Ten to a machine, 250 a year: these tie the two side plates of a light boom together, so that they act as one beam.

The plates are 2.5 thick and must stand 56 apart inside. An M5 x 12 screw comes through a 5.5 hole in each plate. At some places another 4 mm of cover lies under the screw's head. The hole centres are at least 10 inside the plates' edges, and nothing may stand out past those edges. A hose and a cable run between the plates and may rub here. The boom carries 150 N at its tip, and no single spacer sees more than that. It is used outdoors, in spray.

Length is the one size that matters, because all ten must agree or the plates bow. Each is faced to 56 on the lathe from 12 mm bar of 6061.

Twelve millimetres leaves 3.5 of wall round an M5 thread and a flat ring for the plate to sit on. It also keeps the spacer well inside the boom's edge, and a round surface is kind to hose and cable. The 150 N is far below what the section holds.

Both ends have the same blind thread, 12 deep. A screw enters by 9.5 mm, or 5.5 where a cover lies under it, and never bottoms. The middle stays solid. Powder coating covers everything but the threads and the two end faces. These are masked, because a coat of 0.06 to 0.1 on each would add 0.12 to 0.2 to the length.

The part in FreeCAD (millimetres):

```python
"""Boom spacer."""

import FreeCAD as App
import Part
from FreeCAD import Vector

EDGE = 0.5  # lead-in chamfer of turned pieces
PITCH = {3: 0.5, 4: 0.7, 5: 0.8, 6: 1.0, 8: 1.25, 10: 1.5, 12: 1.75}
BOOM_GAP = 56
BOOM_SPACER_THREAD = (5, 12)
BOOM_SPACER = (12, BOOM_GAP)
Z = Vector(0, 0, 1)


def bore(part, d, start, way, depth):
    return part.cut(Part.makeCylinder(d / 2, depth, start, way))


def tapped(part, size, depth, start, way):
    """A blind thread, and its core hole three pitches deeper."""
    pitch = PITCH[size]
    part = bore(part, size, start, way, depth)
    return bore(part, size - pitch, start, way, depth + 3 * pitch)


def turned(d, length, thread, depth):
    """A plain turned piece, with the same blind thread in both ends."""
    part = Part.makeCylinder(d / 2, length)
    part = part.makeChamfer(EDGE, [e for e in part.Edges if isinstance(e.Curve, Part.Circle)])
    part = tapped(part, thread, depth, Vector(0, 0, 0), Z)
    return tapped(part, thread, depth, Vector(0, 0, length), -Z)


result = turned(*BOOM_SPACER, *BOOM_SPACER_THREAD)
Part.show(result)
```
